Three axes of a robot are zeroed by a gauge that looks for a small mark. This part carries the mark, once each on the base, a link and a shaft collar.

- It sits in a plain 6 mm hole. Two holes are in painted aluminium castings and one is in a stainless collar. The shallowest hole is 5 mm deep with a flat floor.
- The gauge has a 3 mm tip that ends in a blunt cone 0.5 mm high. It is on the hole's axis when the joint is at zero; at the collar, the shaft must also stand 7.5 mm below its upper limit. At rest the tip is 6 to 7 mm from the surface round the hole, and nothing may touch it as the joint swings past.
- The mark must not wear or rust, and the part must never work loose or turn out.
- No load but the gauge's touch.
- 4,500 a year, three to a robot.

At 4,500 a year a small round part comes straight off the bar lathe. Stainless steel 303 machines freely, and the bare notch needs no coating that could change its size.

The pin is 8 mm long. Five millimetres go into the hole, which is all that the shallowest one offers, so one pin serves all three places. The other three stand out and lift the mark above paint and dirt, with at least 3 mm left to the resting gauge.

It holds by a press fit: 6.03 mm in a 6 mm hole, with a 1 mm long taper at the lower end to start it straight. No thread or glue is needed.

The mark is a cone in the end face, 3 mm across and 1.5 mm deep. The blunt end of the gauge's 3 mm tip sinks 0.5 mm into it and rests on its rim, clear of the 90° sides. Off centre, the tip rises 1 mm for every 3 mm aside, which still gives a clear lowest point from any direction. A chamfer breaks the outer edge.

The model, in FreeCAD:

```python
"""Notch pin."""

import FreeCAD as App
import Part
from FreeCAD import Vector

LEAD_IN = 0.5
PIN_D = 6
PIN_L = 8
PIN_IN = 5


def section(*corners):
    """The half section of a round piece, from (diameter, z) corners."""
    points = [Vector(d / 2, 0, z) for d, z in corners]
    return Part.Face(Part.makePolygon(points + points[:1]))


NOTCH_PIN = [(PIN_D - 1, -PIN_IN), (PIN_D + 0.03, 1 - PIN_IN), (PIN_D + 0.03, PIN_L - PIN_IN - LEAD_IN), (PIN_D - 1, PIN_L - PIN_IN)]
NOTCH_D = 3


def make_notch_pin():
    top = PIN_L - PIN_IN
    profile = section((0, -PIN_IN), *NOTCH_PIN, (NOTCH_D, top), (0, top - NOTCH_D / 2))
    return profile.revolve(Vector(0, 0, 0), Vector(0, 0, 1), 360)


result = make_notch_pin()
Part.show(result)
```
